Upper plate of a swing arm's gearbox, 100 a year. Origin: output axis, plate's underside; y rearward.

- Below: three posts with spigots 5.98 x 3 at (-30, -8), (30, -8), (-28, 28), each with an M3 screw from above.
- Output shaft's bearing, 16 x 5, at the origin; pinion shaft's bush, 8 x 4, at (16.62, 21.28).
- Above: motor, 35 square, pilot 22, M3 threads 4 deep on a 26 square, at (-5.66, 24.41). Its 10 mm pinion is pressed on from below once the motor is screwed on, and passes up through the plate when the motor is taken off.
- Switch below, M3 at (7, -21.5) and (7, -14.5); board above, M3 standoffs at (±18, -12.5).
- Cover: inside, a radius of 38.5 in front, sides at x = ±38.5, rear at y = 43. It is lowered over the plate, with 9.6 mm bosses at (±34, 39) and (0, -35).

Tooth forces reach 67 N. The output bearing pushes sideways with up to 390 N and upward with 100.

The gears mesh properly only if bearing, bush, motor and posts sit at true distances. So all their seats are milled from the underside in one set-up, in 6061 plate.

The plate is 10 thick. The bearing's seat takes 5 of that and the bush's 4, each with a shoulder behind it. The motor's screw heads are sunk 3.5 from below, so that M3 x 10 screws reach 3.5 into the motor. The motor's pilot fits a hole of 22.03 that goes right through, and the pinion passes it easily. The bearing's outer ring is a press fit, so it comes off the shaft together with the plate.

The outline follows the cover with 1 to spare in front and at the sides, and 0.5 at the rear. The rear corners are cut off by 15 and the front is flat at y = -29.5, so the cover's bosses slip past.

The part in FreeCAD (millimetres):

```python
"""Gear plate."""

import math
import FreeCAD as App
import Part
from FreeCAD import Vector

CLEAR = {3: 3.4, 4: 4.5, 5: 5.5, 6: 6.6}
COUNTERBORE = {3: 6.5, 4: 8, 5: 10, 6: 11}
LEAD_IN = 0.4
PRESS = 0.02
RING_FIT = 0.01
DRIVER_HOLES = [(-18, 0), (18, 0)]
MODULE = 0.5
PINION = 18
FIRST_WHEEL = 72
OUTPUT_WHEEL = 90
GEAR_PLATE_Z = 38
GEAR_PLATE_T = 10
GEAR_PLATE_R = 37.5
GEAR_PLATE_Y = (-29.5, 42.5)
PINION_TURN, MOTOR_TURN = 52, 172  # lines of centres: output to pinion shaft, pinion shaft to motor
GEAR_POSTS = [(-30, -8), (30, -8), (-28, 28)]
SPIGOT = (6, 3)
SWING_BOARD_Y = -12.5
FLAG_R = 18
NEMA14 = (35, 28, 26, 22, 0, 4)
MOTOR_PILOT = 22
BEARINGS = {"6004": (20, 42, 12, 27), "608": (8, 22, 7, 12.5), "6801": (12, 21, 5, 14.9), "688": (8, 16, 5, 10.6)}
SWITCH_HOLES = [(-3.5, 7), (3.5, 7)]


def polar(r, angle, centre=(0, 0)):
    return centre[0] + r * math.cos(math.radians(angle)), centre[1] + r * math.sin(math.radians(angle))


def square_of(pitch, centre=(0, 0)):
    return [(centre[0] + x * pitch / 2, centre[1] + y * pitch / 2) for x in (-1, 1) for y in (-1, 1)]


def moved(place, points):
    return [tuple(place.multVec(Vector(x, y, 0)))[:2] for x, y in points]


def seat(code, pressed=False):
    """Bore and depth for a bearing's outer ring, which is tight if `pressed` and slides if not."""
    return BEARINGS[code][1] + (-RING_FIT if pressed else RING_FIT), BEARINGS[code][2]


PINION_AT = polar(MODULE * (PINION + OUTPUT_WHEEL) / 2, PINION_TURN)
SWING_MOTOR_AT = polar(MODULE * (PINION + FIRST_WHEEL) / 2, MOTOR_TURN, PINION_AT)
SWING_SWITCH = App.Placement(
    Vector(0, -FLAG_R, GEAR_PLATE_Z),
    App.Rotation(Vector(0, 0, 1), 90) * App.Rotation(Vector(1, 0, 0), 180),
)


def hole(shape, points, d, depth, lead_in=0):
    """Drill the shape from its underside, at z = 0, upward."""
    for x, y in points:
        shape = shape.cut(Part.makeCylinder(d / 2, depth, Vector(x, y, 0)))
        if lead_in:
            shape = shape.cut(Part.makeCone(d / 2 + lead_in, d / 2, lead_in, Vector(x, y, 0)))
    return shape


def counterbored(shape, points, d, depth, sunk):
    shape = hole(shape, points, CLEAR[d], depth)
    return hole(shape, points, COUNTERBORE[d], sunk)


SWING_BOARD_SCREWS = moved(App.Placement(Vector(0, SWING_BOARD_Y, 0), App.Rotation()), DRIVER_HOLES)

r, (front, rear) = GEAR_PLATE_R, GEAR_PLATE_Y
half = math.sqrt(r**2 - front**2)  # half the width of the flat front
low = r * math.sqrt(0.5)
sides = Part.makePolygon([
    Vector(r, 0, 0),
    Vector(r, rear - 15, 0),
    Vector(r - 15, rear, 0),
    Vector(15 - r, rear, 0),
    Vector(-r, rear - 15, 0),
    Vector(-r, 0, 0),
])
# the middle point of each arc lies between the side and the flat front
turn = math.asin(-front / r) / 2
mx, my = r * math.cos(turn), -r * math.sin(turn)
left = Part.Arc(Vector(-r, 0, 0), Vector(-mx, my, 0), Vector(-half, front, 0)).toShape()
flat = Part.LineSegment(Vector(-half, front, 0), Vector(half, front, 0)).toShape()
right = Part.Arc(Vector(half, front, 0), Vector(mx, my, 0), Vector(r, 0, 0)).toShape()
outline = Part.Wire(sides.Edges + [left, flat, right])

plate = Part.Face(outline).extrude(Vector(0, 0, GEAR_PLATE_T))
plate = hole(plate, [(0, 0)], *seat("688", True), LEAD_IN)
plate = hole(plate, [(0, 0)], 13, GEAR_PLATE_T)
plate = hole(plate, [PINION_AT], 8 - PRESS, 4, LEAD_IN)
plate = hole(plate, [PINION_AT], 5, 5)
plate = hole(plate, [SWING_MOTOR_AT], MOTOR_PILOT + 0.03, GEAR_PLATE_T)
plate = counterbored(plate, square_of(NEMA14[2], SWING_MOTOR_AT), 3, GEAR_PLATE_T, 3.5)
plate = hole(plate, GEAR_POSTS, SPIGOT[0] + PRESS, SPIGOT[1] + 0.5, LEAD_IN)
plate = hole(plate, GEAR_POSTS, CLEAR[3], GEAR_PLATE_T)
plate = hole(plate, moved(SWING_SWITCH, SWITCH_HOLES) + SWING_BOARD_SCREWS, 3, GEAR_PLATE_T)

result = plate.removeSplitter()
Part.show(result)
```
